A crawler's wheel is a hollow ball in two halves, with magnets turning inside it. Design the half that the motor drives. Distances run along the axle from the ball's centre.

- Outside: a 1 mm rubber tread is bonded on; the radius over it is 67 mm.
- Inside: the magnets sweep a radius of 62.7 mm, and reach 52.2 mm along the axle.
- Hub: a flange seats at 58 mm, with a 43.96 mm spigot reaching in to 51 mm and an O-ring at 55.5. Six M3 screws on a 50 mm circle.
- A 4 mm brake pin, 32 mm off the axle, comes in as far as 58 mm.
- Other half: a recess 129.4 mm across and 6 mm deep at the equator, for bonding.
- Loads: 300 N of magnetic pull through the wall, and 23.4 N m at motor stall.
- 20 a year, in damp tanks.

The magnets must pull through this wall, so it has to be non-magnetic and thin. It is 6061-T6, turned: bored and given its spigot from the rim, then turned over the dome.

The outside radius is 66 mm and the wall 2.5 mm, which leaves the magnets 0.8 mm. The ball is cut flat at 56 mm, 2 mm clear of the brake pin's tip. Only a 56 mm boss rises to the hub's seat at 58, and it stays inside the pin's circle. There the end wall is 5 mm thick, enough for the M3 threads and for the O-ring to seal in the 44 mm bore. The six screw holes run right through it, outside the O-ring, so the screws go in with threadlocker to keep the damp out.

At the equator a spigot 129.3 mm across and 5.8 mm long enters the other half, with 0.05 mm all round for adhesive. At stall the bond sees 23,400 / (64.7 x 2,360 mm²) = 0.15 MPa, so a plain joint is enough.

The part in FreeCAD (millimetres):

```python
"""Drive shell."""

import math
import FreeCAD as App
import Part
from FreeCAD import Vector

BALL_R = 67
LEAD = 0.5  # lead-in of seats and shaft ends
TREAD_T = 1
BOND = 0.05
SHELL_R = BALL_R - TREAD_T
SHELL_BORE_R = SHELL_R - 2.5
FLAT = 56  # the ball is cut flat here
END_WALL_IN = FLAT - 3
SEAM_D, SEAM_L = 129.4, 6  # the other half's recess, into which the slightly smaller spigot is bonded
HUB_SEAT = 58
HUB_SCREWS = 6
HUB_PCD = 50
HUB_BOSS_D = 56
SPIGOT_D = 44
Z = Vector(0, 0, 1)


def circle_of(diameter, count, start=0):
    return [(diameter / 2 * math.cos(a), diameter / 2 * math.sin(a)) for a in (math.radians(start + 360 * k / count) for k in range(count))]


def rim(r, z):
    """The point at height z on a ball of radius r, in the XZ plane."""
    return Vector(math.sqrt(r**2 - z**2), 0, z)


spigot, end = SEAM_D - 2 * BOND, 0.2 - SEAM_L

outside = Part.Arc(rim(SHELL_R, 0), rim(SHELL_R, FLAT / 2), rim(SHELL_R, FLAT)).toShape()
hub_end = Part.makePolygon([
    rim(SHELL_R, FLAT),
    Vector(HUB_BOSS_D / 2, 0, FLAT),
    Vector(HUB_BOSS_D / 2, 0, HUB_SEAT),
    Vector(SPIGOT_D / 2 + LEAD, 0, HUB_SEAT),
    Vector(SPIGOT_D / 2, 0, HUB_SEAT - LEAD),
    Vector(SPIGOT_D / 2, 0, END_WALL_IN),
    rim(SHELL_BORE_R, END_WALL_IN),
])
inside = Part.Arc(rim(SHELL_BORE_R, END_WALL_IN), rim(SHELL_BORE_R, END_WALL_IN / 2), rim(SHELL_BORE_R, 0)).toShape()
seam_end = Part.makePolygon([
    rim(SHELL_BORE_R, 0),
    Vector(SHELL_BORE_R, 0, end),
    Vector(spigot / 2 - LEAD, 0, end),
    Vector(spigot / 2, 0, end + LEAD),
    Vector(spigot / 2, 0, 0),
    rim(SHELL_R, 0),
])

profile = Part.Wire([outside] + hub_end.Edges + [inside] + seam_end.Edges)
half = Part.Face(profile).revolve(Vector(0, 0, 0), Z, 360)

screw_holes = [Part.makeCylinder(3 / 2, HUB_SEAT - END_WALL_IN, Vector(x, y, END_WALL_IN)) for x, y in circle_of(HUB_PCD, HUB_SCREWS)]

result = half.cut(screw_holes)
Part.show(result)
```
